An open frame marks off the rib store beside a production line, and this rail ties two of its corner posts together at the end of the store. The posts are steel box tube, 60 mm square with a 4 mm wall, centred 1,180 mm apart; rails are centred 215 and 1,970 mm above the floor. Somebody will sooner or later stand on the lower one, so allow 1,000 N at mid-length. It is indoors, and 48 are needed a year.

A person at mid-length bends the rail with 1,000 × 1,120 / 4 = 280 N m. In 60 × 60 × 4 mm box tube that gives about 19 MPa, so a lighter section would carry it. The posts' own section is kept all the same: the faces come out flush and the walls match for welding.

The tube is S235, sawn square to 1,120 mm, the clear distance between the posts. There are no holes or end plates. Both ends butt on the posts and are welded, and the frame is painted afterwards. One length serves the upper and lower positions, so the welder cannot mix them up.

CAD program (FreeCAD, mm):

```python
"""Store end rail."""

import FreeCAD as App
import Part
from FreeCAD import Vector

TUBE_CORNER = 1.5  # EN 10210 hollow sections: outer radius over wall
T60 = (60, 60, 6)
FENCE_TUBE = (60, 60, 4)
STORE_X = (3285, 4465)


def rounded_bar(width, height, radius, length):
    bar = Part.makeBox(width, height, length, Vector(-width / 2, -height / 2, 0))
    corners = [e for e in bar.Edges if e.BoundBox.ZLength > length / 2]
    return bar.makeFillet(radius, corners)


def box_tube(width, height, wall, length):
    outer = rounded_bar(width, height, TUBE_CORNER * wall, length)
    inner = rounded_bar(width - 2 * wall, height - 2 * wall, (TUBE_CORNER - 1) * wall, length)
    return outer.cut(inner)


section = FENCE_TUBE
length = STORE_X[1] - STORE_X[0] - T60[0]

result = box_tube(*section, length)
Part.show(result)
```
